- Needed: 240,000 a year, twelve to a motor. Each carries one coil on a stator tooth and insulates it at 400 V.
- Datum: the tooth's shoulder, 42 mm from the motor's axis, at mid-length.
- Tooth: 11 mm wide, 72 ±0.25 long, tip 12.3 above the datum with 1.3 mm bevels. The bobbin slides on from outside.
- Coil: 48 turns of 0.9 mm wire, wound on the bobbin.
- Next coils: 30° away on both sides. Keep 0.35 mm from the middle of the slot for film.
- Yoke: slides on from the front after winding. Its flats lie 11 above the datum, its notches fit the tooth tips, and it must find them.
- Connection board: 1.6 mm thick, its face 45 behind the datum. Its notch, 1.6 wide, starts 14.8 above the datum, centred 4 mm anticlockwise of the tooth seen from the rear. The bobbins must centre and clock it.
- Resin is cast round everything later.

At 240,000 a year this is a moulding, in PBT with 30% glass, of a flame-retardant grade because it touches live wire. The tool opens along the tooth, and a slide on each side forms the winding room.

The passage is 11.2 x 72.8 mm, so the longest stack still enters. It widens by 0.2 toward the axis, which is draft for the tool and a lead-in on the tooth. Walls are about 1 mm.

The flanges are 21.7 wide at the shoulder and 26.8 at the yoke, following the slot. They stand 8.5 mm apart at the root. A winding 4.2 deep at one and 6.6 at the other has 46 mm² for 48 wires, or 0.96 mm² each. At 90 mm long, they also cover the coil's ends.

In front, two ramps rise to 0.05 below the tooth's tip and lift the yoke's notch on to it. Behind, a post 1.4 mm thick at its foot, and 1.3 at the board after its draft, enters the board's notch with 0.15 of play a side.

The part in FreeCAD (millimetres):

```python
"""Bobbin. Z runs out along the tooth, Y along the stack to the rear"""

import math
import FreeCAD as App
import Part
from FreeCAD import Vector

DRAFT_PLASTIC = 0.6
SHEET_T = 0.5
SHEETS = 144
STACK = SHEETS * SHEET_T
TOOTH_W = 11
TOOTH_BEVEL = 1.3
SHOE_R = 42
YOKE_R = 53
TOOTH_TIP_R = YOKE_R + TOOTH_BEVEL
BOBBIN_H, BOBBIN_WALL, BOBBIN_L, BOBBIN_PLAY, BOBBIN_END_PLAY = 10.6, 1, 90, 0.2, 0.8
BOBBIN_W = (21.7, 26.8)  # flanges at the shoe and at the yoke
POST_X = 4
POST_T = 1.4
POST_L = 2.6
POST_R0 = 56.9
POST_R1 = 58.2
BOARD_T = 1.6


def lean(height, degrees):
    return height * math.tan(math.radians(degrees))


def row_of(count, pitch, y):
    return [((k - (count - 1) / 2) * pitch, y) for k in range(count)]


def prism(points, direction):
    return Part.Face(Part.makePolygon(points + points[:1])).extrude(direction)


def rectangle(width, length, z):
    x, y = width / 2, length / 2
    return Part.makePolygon([Vector(-x, -y, z), Vector(x, -y, z), Vector(x, y, z), Vector(-x, y, z), Vector(-x, -y, z)])


PASSAGE_W, PASSAGE_L = TOOTH_W + BOBBIN_PLAY, STACK + BOBBIN_END_PLAY
BARREL_W, BARREL_L, BARREL_CORNER = PASSAGE_W + 2 * BOBBIN_WALL, PASSAGE_L + 2.4 * BOBBIN_WALL, 1.5
FLANGE_EDGE = BOBBIN_WALL - 0.1
FLANGE_ROOT = FLANGE_EDGE + lean(BOBBIN_W[1] / 2, DRAFT_PLASTIC)
POST_Z = POST_R0 - SHOE_R


def bobbin_rib(x, thickness, corners):
    """A drafted rib on the outer flange, through corners (y, z)."""
    rib = prism([Vector(x - thickness, y, z) for y, z in corners], Vector(2 * thickness, 0, 0))
    # Full thickness at BOBBIN_H, thinner above
    foot = thickness / 2 + lean(BOBBIN_H, DRAFT_PLASTIC)
    tip = thickness / 2 - lean(BOBBIN_H, DRAFT_PLASTIC)
    section = [(x - foot, 0), (x + foot, 0), (x + tip, 2 * BOBBIN_H), (x - tip, 2 * BOBBIN_H)]
    return rib.common(prism([Vector(u, -BOBBIN_L, z) for u, z in section], Vector(0, 2 * BOBBIN_L, 0)))


def bobbin_guides():
    """In front two ramps, which lead the yoke's notch on to the tooth; behind, the post of the connection board."""
    end, mouth, top, crest = BOBBIN_L / 2, -PASSAGE_L / 2, POST_R1 - SHOE_R, TOOTH_TIP_R - SHOE_R - 0.05
    ramp = [(-end, BOBBIN_H), (mouth, BOBBIN_H), (mouth - 0.1, crest), (mouth - 2, crest), (0.1 - end, BOBBIN_H + 0.3)]
    post = [(end - POST_L, BOBBIN_H), (end - 0.1, BOBBIN_H), (end, POST_Z), (end + BOARD_T, POST_Z), (end + BOARD_T - 0.1, top), (end - POST_L + 0.5, top)]
    return [bobbin_rib(x, BOBBIN_WALL, ramp) for x, _ in row_of(2, TOOTH_W - 2 * TOOTH_BEVEL - BOBBIN_WALL, 0)] + [bobbin_rib(POST_X, POST_T, post)]


bobbin = Part.makeBox(BARREL_W, BARREL_L, BOBBIN_H, Vector(-BARREL_W / 2, -BARREL_L / 2, 0))
bobbin = bobbin.makeFillet(BARREL_CORNER, [e for e in bobbin.Edges if e.BoundBox.ZLength > BOBBIN_H / 2])

# Flanges, thinner toward their edges
for width, z, way in ((BOBBIN_W[0], 0, 1), (BOBBIN_W[1], BOBBIN_H, -1)):
    corners = [(-width / 2, z), (width / 2, z), (width / 2, z + way * FLANGE_EDGE), (0, z + way * FLANGE_ROOT), (-width / 2, z + way * FLANGE_EDGE)]
    bobbin = bobbin.fuse(prism([Vector(u, -BOBBIN_L / 2, v) for u, v in corners], Vector(0, BOBBIN_L, 0)))
bobbin = bobbin.removeSplitter()

spread = 2 * lean(BOBBIN_H, DRAFT_PLASTIC)
passage = Part.makeLoft([rectangle(PASSAGE_W + spread, PASSAGE_L + spread, 0), rectangle(PASSAGE_W, PASSAGE_L, BOBBIN_H)], True, True)
bobbin = bobbin.cut(passage)
bobbin = bobbin.fuse(bobbin_guides()).removeSplitter()

result = bobbin
Part.show(result)
```
